- Housing of a steering differential, driven from outside. Datum: its open end, which a 16 mm thick cover closes.
- Inside, 60 mm long: two suns on the axis and six planets, 26.1 mm across. The planets' 12 mm journals lie 27.75 mm from the axis, in three pairs at 0 and ±122.7 degrees, each pair 23.1 mm apart.
- The far end rides on a 28 mm shaft journal and carries the planets' far journals. All run in bronze bushes, 15 long, with 2 mm of wall on the shaft and 1 mm on the planets.
- Driven by a pinion of 31 teeth, module 2, 20 degrees, 16 mm face, at 98 mm centres, 36 to 52 mm from the datum; the case should turn 2.16 times slower.
- Nearer the datum a shift fork keeps everything within a radius of 62 mm. From 55 mm on, a larger gear on the pinion's shaft, 87 mm across, keeps it within 54.5 mm.
- 160 N m, which may also come in through the cover; up to 2,700 rpm; splash oil.
- 40 a year.

Gear and housing are one piece, so no joint lies between the teeth and the planets' seats. The ratio and centres give 67 teeth of module 2. Their force is 160 / 0.067 = 2.4 kN, or about 180 MPa at the root, which 16MnCr5 takes. The case is hardened short of its threads, then ground.

It is turned as a cup. The planets sweep a radius of 40.8 mm, so the bore is 83 mm across. An outside of 102 mm leaves a 9.5 mm wall for the cover's threads, and stays well inside the fork's limit and 3.5 mm clear of the larger gear.

The end wall is 16 mm thick, for bushes 15 mm long: one 32 mm bore in the middle and six of 14 mm. Three 8 mm holes between the pairs let the splash oil in.

Four M5 screws hold the cover, and two 5 mm dowels carry its torque: 1.7 kN each, 88 MPa. They stand 170 degrees apart, so the cover fits only one way and its planet seats line up.

The model, in build123d:

```python
"""Differential case."""

import math
from collections import namedtuple
from build123d import *

EDGE = 0.5  # chamfer on turned edges


def polar(radius, angle, centre=(0, 0)):
    return centre[0] + radius * math.cos(math.radians(angle)), centre[1] + radius * math.sin(math.radians(angle))


def circle_of(count, radius, start=0):
    return [polar(radius, start + 360 * k / count) for k in range(count)]


Gear = namedtuple("Gear", "module teeth shift", defaults=[0])
PRESSURE_ANGLE = 20
BACKLASH = 0.15


def tip_d(gear):
    return gear.module * (gear.teeth + 2 + 2 * gear.shift)


def root_d(gear):
    return gear.module * (gear.teeth - 2.5 + 2 * gear.shift)


def centres(a, b):
    return a.module * (a.teeth + b.teeth) / 2


def length(steps):
    return sum(step[1] for step in steps)


HIGH_WHEEL = Gear(2, 67)
DIFF_SUN = Gear(1.5, 22, -0.2)
DIFF_PLANET = Gear(1.5, 15, 0.2)
DIFF_ORBIT = centres(DIFF_SUN, DIFF_PLANET)
DIFF_PAIR = 23.1
DIFF_SPREAD = 2 * math.degrees(math.asin(DIFF_PAIR / 2 / DIFF_ORBIT))
DIFF_PINS = [polar(DIFF_ORBIT, k * 180 / DIFF_SUN.teeth + hand * DIFF_SPREAD / 2) for hand in (-1, 1) for k in (0, 15, -15)]  # the pairs stand whole half teeth apart
SLEEVE_ROOM = 36
RANGE_W = 16
DIFF_HALF, DIFF_D, DIFF_BORE = 30, 102, 83
DIFF_BUSH_BORE = 32
DIFF_CASE = [(DIFF_D, SLEEVE_ROOM + 0.5), (tip_d(HIGH_WHEEL), RANGE_W, 0), (DIFF_D, 23.5)]
DIFF_CASE_BORE = [(DIFF_BORE, 2 * DIFF_HALF), (DIFF_BUSH_BORE, RANGE_W)]
DIFF_JOURNAL_BORE = 14
DIFF_OIL_WAYS, DIFF_OIL_WAY_D = circle_of(3, DIFF_ORBIT, 60), 8  # splash enters through the end wall, between the pairs of planets
DIFF_CIRCLE, DIFF_TAP, DIFF_DOWEL_D, DIFF_DOWEL_DEPTH = (DIFF_D + DIFF_BORE) / 4, 12, 5, 11
DIFF_SCREWS, DIFF_DOWELS = circle_of(4, DIFF_CIRCLE, 45), [polar(DIFF_CIRCLE, angle) for angle in (0, 170)]


def contour(steps, inside=False):
    """The (radius, z) corners of turned steps, with each outer edge chamfered."""
    way, z, points = -1 if inside else 1, 0, []
    for k, (d, long, *own) in enumerate(steps):
        edge, r = own[0] if own else EDGE, d / 2
        start, end = (edge > 0 and (not 0 <= j < len(steps) or way * (d - steps[j][0]) > 2 * edge) for j in (k - 1, k + 1))
        points += [(r - way * edge, z), (r, z + edge)] if start else [(r, z)]
        z += long
        points += [(r, z - edge), (r - way * edge, z)] if end else [(r, z)]
    return points


def half_section(points):
    return Face(Wire.make_polygon([(r, 0, z) for r, z in points]))


def turn(steps, bore=None):
    """Revolves turned steps about z, round a stepped bore or a plain one of the given diameter."""
    bore = [(bore, length(steps))] if isinstance(bore, (int, float)) else bore
    inside = contour(bore, inside=True) if bore else [(0, 0), (0, length(steps))]
    revolve(half_section(contour(steps) + inside[::-1]), Axis.Z)


def flank(gear, thin, inner_r, outer_r):
    """(radius, half angle) up one flank of an involute tooth that is thinned by the given backlash."""
    alpha = math.radians(PRESSURE_ANGLE)
    base = gear.module * gear.teeth / 2 * math.cos(alpha)
    on_base = (math.pi / 2 + 2 * gear.shift * math.tan(alpha) - thin / gear.module) / gear.teeth + math.tan(alpha) - alpha
    low = max(inner_r, base)
    radii = [inner_r] * (inner_r < base - 0.01) + [low, low + 0.42 * (outer_r - low), outer_r]
    return [(r, math.degrees(on_base - math.tan(a := math.acos(min(1, base / r))) + a)) for r in radii]


def toothed(gear, thin, inner_r, outer_r):
    """The outline of a gear with a tooth on +x."""
    side, pitch, edges = flank(gear, thin, inner_r, outer_r), 360 / gear.teeth, []
    for k in range(gear.teeth):
        up, down = ([Vector(polar(r, k * pitch + hand * half)) for r, half in side] for hand in (-1, 1))
        edges += [Edge.make_line(up[0], up[1]), Edge.make_line(down[1], down[0])] * (len(side) > 3)
        edges += [Edge.make_three_point_arc(*up[-3:]), Edge.make_line(up[-1], down[-1]), Edge.make_three_point_arc(*down[:-4:-1])]
        edges.append(Edge.make_line(down[0], polar(inner_r, (k + 1) * pitch - side[0][1])))
    return Face(Wire(edges))


def hob(gear, start, width, thin=BACKLASH):
    """Cuts the gaps between outer teeth."""
    gaps = Face(Wire.make_circle(tip_d(gear) / 2 + 2), [toothed(gear, thin, root_d(gear) / 2, tip_d(gear) / 2 + 0.1).outer_wire()])
    extrude(Pos(0, 0, start) * gaps, width, dir=(0, 0, 1), mode=Mode.SUBTRACT)


def drill(points, d, top, depth, way=-1, point=False):
    """Holes along z from the given height; a blind one ends in the drill's point."""
    corners = [(0, 0), (d / 2, 0), (d / 2, way * depth), (0, way * (depth + 0.3 * d * point))]
    with Locations(*[(x, y, top) for x, y in points]):
        add(Solid.revolve(half_section(corners), 360, Axis.Z), mode=Mode.SUBTRACT)


COARSE = {3: 0.5, 4: 0.7, 5: 0.8, 6: 1, 8: 1.25, 10: 1.5, 12: 1.75, 16: 2}  # pitches, ISO 261


def tap(points, d, top, depth, way=-1):
    """Blind tapped holes: the tap drill goes two pitches further."""
    drill(points, d, top, depth, way)
    drill(points, d - COARSE[d], top, depth + 2 * COARSE[d], way, point=True)


with BuildPart() as case:
    turn(DIFF_CASE, DIFF_CASE_BORE)
    hob(HIGH_WHEEL, DIFF_CASE[0][1], RANGE_W)
    drill(DIFF_PINS, DIFF_JOURNAL_BORE, length(DIFF_CASE), RANGE_W)
    drill(DIFF_OIL_WAYS, DIFF_OIL_WAY_D, length(DIFF_CASE), RANGE_W)
    tap(DIFF_SCREWS, 5, 0, DIFF_TAP, 1)
    drill(DIFF_DOWELS, DIFF_DOWEL_D, 0, DIFF_DOWEL_DEPTH, 1, point=True)

result = case.part
```
